Inside the microscope's base, one bracket holds the lamp socket and keeps the lamp door's hinge pins down in their open cradles. It also covers a wiring notch between lamp and mains.

Take x forward from the light axis, y sideways, z up from the bench. The ceramic socket is 17 mm across; its back lies at x -21, its centre at z 30. Its two M2 screws are 12 mm apart, level, and its leads leave backward at z 28 and 32. Two plastic posts at x -41, y ±21 end at z 13.8 and take 2.9 mm tapping screws. The 5 mm hinge pins lie at x -28, z 11.1, from y 17.5 to 30.5 on both sides. The notch is in a wall whose front face is at x -24.5; it is 14 mm wide and reaches z 38.

Keep within y ±32 and in front of x -50. A new lamp is pushed in backward with perhaps 20 N, and the 20 W lamp heats everything here. Volume: 20,000 a year.

Lamp heat speaks against a plastic holder this close. Galvanised steel sheet stands it and needs no coating afterwards. One stamping with a single bend does all three jobs.

The foot is 62 mm wide and lies on the posts at z 13.8. The hinge pins' tops are at 11.1 + 2.5 = 13.6 mm, so the foot holds them down with 0.2 mm of play and the door still swings.

The upright is 22 mm wide and ends at z 41. It overlaps the notch by 4 mm on each side and 3 mm above. A slot 6 mm wide and 11 mm high lets the leads out behind the socket.

Sheet 2 mm thick gives the M2 threads five turns and leaves 2 mm between thread and slot. A 20 N push acts 15.2 mm above the middle of the foot's sheet: 20 x 15.2 / (22 x 2²/6) = 21 MPa at the bend, far below the steel's yield.

The model, in CadQuery:

```python
"""Lamp bracket. Carries the lamp socket and keeps the door's pins in their cradles"""

import cadquery as cq

SIDES = (-1, 1)

LAMP_Z = 30
SOCKET_X = -21
SOCKET_SPAN = 12
BRACKET_Z, BRACKET_T, BRACKET_BACK, BRACKET_HALF, BRACKET_TAB, BRACKET_TOP = 13.8, 2, -47, 31, 11, 41
BRACKET_SCREWS = [(-41, s * 21) for s in SIDES]
BRACKET_HOLES = [(0, s * SOCKET_SPAN / 2) for s in SIDES]  # M2, tapped through

foot = (
    cq.Workplane("XY", origin=(0, 0, BRACKET_Z))
    .center((BRACKET_BACK + SOCKET_X - 3 * BRACKET_T) / 2, 0)
    .rect(SOCKET_X - 3 * BRACKET_T - BRACKET_BACK, 2 * BRACKET_HALF)
    .extrude(BRACKET_T)
    .edges("|Z")
    .fillet(2)
)

# The tab, the bend and the upright, drawn from the side
upright = (
    cq.Workplane("XZ")
    .moveTo(SOCKET_X - 4 * BRACKET_T, BRACKET_Z)
    .lineTo(SOCKET_X - 2 * BRACKET_T, BRACKET_Z)
    .tangentArcPoint((2 * BRACKET_T, 2 * BRACKET_T))
    .lineTo(SOCKET_X, BRACKET_TOP)
    .lineTo(SOCKET_X - BRACKET_T, BRACKET_TOP)
    .lineTo(SOCKET_X - BRACKET_T, BRACKET_Z + 2 * BRACKET_T)
    .tangentArcPoint((-BRACKET_T, -BRACKET_T))
    .lineTo(SOCKET_X - 4 * BRACKET_T, BRACKET_Z + BRACKET_T)
    .close()
    .extrude(BRACKET_TAB, both=True)
    .edges("|X and >Z")
    .fillet(2)
)

screw_holes = (
    cq.Workplane("XY", origin=(0, 0, BRACKET_Z))
    .pushPoints(BRACKET_SCREWS)
    .circle(1.6)
    .extrude(BRACKET_T)
)

# x runs up the upright
socket_plane = cq.Plane(origin=(SOCKET_X, 0, LAMP_Z), xDir=(0, 0, 1), normal=(-1, 0, 0))
lamp_slot = cq.Workplane(socket_plane).slot2D(11, 6).extrude(BRACKET_T)
socket_holes = cq.Workplane(socket_plane).pushPoints(BRACKET_HOLES).circle(2 / 2).extrude(BRACKET_T)

bracket = foot.union(upright).cut(screw_holes).cut(lamp_slot).cut(socket_holes)

result = bracket
```
